Yearly need: 3,000 end closures for the blind end of a 50 mm air cylinder. Depths run inward from the body's rear face.
- The body has a 53 mm mouth to 7.65 mm deep, then a cone at 30° to the axis and a 52 mm seat to 15.75 mm.
- A DIN 472 53 x 2 ring, in a groove from 4.5 to 6.65 mm, retains the closure. Its lugs reach in to 42 mm diameter.
- Seal: an O-ring of 49 mm bore, 1.5 mm cord.
- Air enters through a 4.5 mm hole in the seat's wall, centred at 13.5 mm.
- The piston's elastomer ring lands at 16.5 mm, between 24.4 and 37.7 mm diameter, with up to 7.2 kN, and can give 2 mm.
- The piston's nut, 20.8 mm over its corners, and rod tip reach out to 8 mm depth at landing.
- 10 bar, -20 to +80 °C.

The piston's nut decides the inside. At landing the rod's tip is 8 mm from the rear face, and it comes 2 mm nearer if the elastomer is pressed flat. A pocket 23 mm wide and 11 mm deep in a 16.5 mm cap leaves a floor 5.5 mm thick, so the tip still clears it by 0.5 mm. The pocket's edge stays inside the landing area.

The outside is a plain turned shape in 6061-T6, anodised. A 52.8 mm collar meets the body's cone and sets the depth, and the retaining ring bears on the collar's outer side. The 51.9 mm flange carries the O-ring in a 49.7 mm groove. It ends at 12 mm, and a 44 mm nose carries on to the landing face, so air from the side hole can run round it.

The boss at the rear face is 34 mm, which leaves the ring's lugs free for pliers.

The model, in build123d:

```python
"""Rear cap."""

import math
from build123d import *

STROKE = 160
LEAD_IN = 0.5
EDGE_BREAK = 0.3
LENGTH = 212
CAP_SEAT_D, CAP_MOUTH_D = 52, 53  # the wider mouth lets the cap's O-ring pass the ring groove untouched
COLLAR_LENGTH, CAP_STOP_ANGLE = 1, 30  # one cone from mouth to seat leads the O-ring in and stops the cap's collar
RING_GROOVE_WIDTH = 2.15
RING_MARGIN = 4.5  # the standard's edge margin, three times the groove's depth
RING_GROOVE_END = RING_MARGIN + RING_GROOVE_WIDTH
CAP_MOUTH_DEPTH = RING_GROOVE_END + COLLAR_LENGTH
CAP_PLAY = 0.1
CAP_D, COLLAR_D = CAP_SEAT_D - CAP_PLAY, CAP_MOUTH_D - 2 * CAP_PLAY
CAP_BOSS_D, CAP_NOSE_D = 34, 44  # air runs round the nose
FRONT_CAP_LENGTH = 14.5
NUT_POCKET_D, NUT_POCKET_DEPTH = 23, 11
CAP_GROOVE_D, CAP_GROOVE_WIDTH = 49.7, 2.1  # squeezes the cord by 23%
CAP_OUTER_LAND, CAP_INNER_LAND = 2.25, 1  # the outer land bears on the ring
CAP_GROOVE_MIDDLE = RING_GROOVE_END + CAP_OUTER_LAND + CAP_GROOVE_WIDTH / 2
CAP_FLANGE_END = CAP_GROOVE_MIDDLE + CAP_GROOVE_WIDTH / 2 + CAP_INNER_LAND
PISTON_HALF = 8.5
RECESS_DEPTH = 4.5
PISTON_WEB = PISTON_HALF - RECESS_DEPTH
TALL_BEAD = 6.5
PISTON_REACH = PISTON_WEB + TALL_BEAD
PISTON_Y = FRONT_CAP_LENGTH + STROKE + PISTON_REACH
REAR_CAP_LENGTH = LENGTH - PISTON_Y - PISTON_REACH


def tan(degrees):
    return math.tan(math.radians(degrees))


def half_section(*corners):
    """The half section of a round piece or hole, through corners given as (diameter, z)."""
    with BuildSketch(Plane.XZ) as section:
        with BuildLine():
            Polyline(*[(d / 2, z) for d, z in corners], close=True)
        make_face()
    return section.sketch


def rims(part, d, *heights):
    """The round edges of diameter d at the given heights of a piece whose axis is z."""
    circles = part.edges().filter_by(GeomType.CIRCLE)
    return [e for e in circles if math.isclose(2 * e.radius, d) and any(abs(e.arc_center.Z - z) < 1e-6 for z in heights)]


def cap_stop(d):
    """The corner of diameter d on the cone where a cap's collar meets the housing."""
    return d, CAP_MOUTH_DEPTH + (CAP_MOUTH_D - d) / 2 / tan(CAP_STOP_ANGLE)


def cap_body(length):
    """The cap's turned outside: boss, collar, flange with its O-ring groove, and nose. The outer face lies on z = 0, the nose looks up."""
    groove_start, groove_end = CAP_GROOVE_MIDDLE - CAP_GROOVE_WIDTH / 2, CAP_GROOVE_MIDDLE + CAP_GROOVE_WIDTH / 2
    section = half_section(
        (0, 0), (CAP_BOSS_D, 0), (CAP_BOSS_D, RING_GROOVE_END), (COLLAR_D, RING_GROOVE_END), cap_stop(COLLAR_D), cap_stop(CAP_D),
        (CAP_D, groove_start), (CAP_GROOVE_D, groove_start), (CAP_GROOVE_D, groove_end), (CAP_D, groove_end),
        (CAP_D, CAP_FLANGE_END), (CAP_NOSE_D, CAP_FLANGE_END), (CAP_NOSE_D, length), (0, length))
    with BuildPart(mode=Mode.PRIVATE) as body:
        revolve(section, Axis.Z)
        chamfer(rims(body, CAP_BOSS_D, 0) + rims(body, CAP_NOSE_D, length), LEAD_IN)
        chamfer(rims(body, CAP_D, CAP_FLANGE_END) + rims(body, COLLAR_D, RING_GROOVE_END), EDGE_BREAK)
    return body.part


body = cap_body(REAR_CAP_LENGTH)
with BuildPart() as cap:
    add(body)
    with Locations((0, 0, REAR_CAP_LENGTH)):
        Hole(NUT_POCKET_D / 2, NUT_POCKET_DEPTH)
    chamfer(rims(cap, NUT_POCKET_D, REAR_CAP_LENGTH), LEAD_IN)

result = cap.part
```
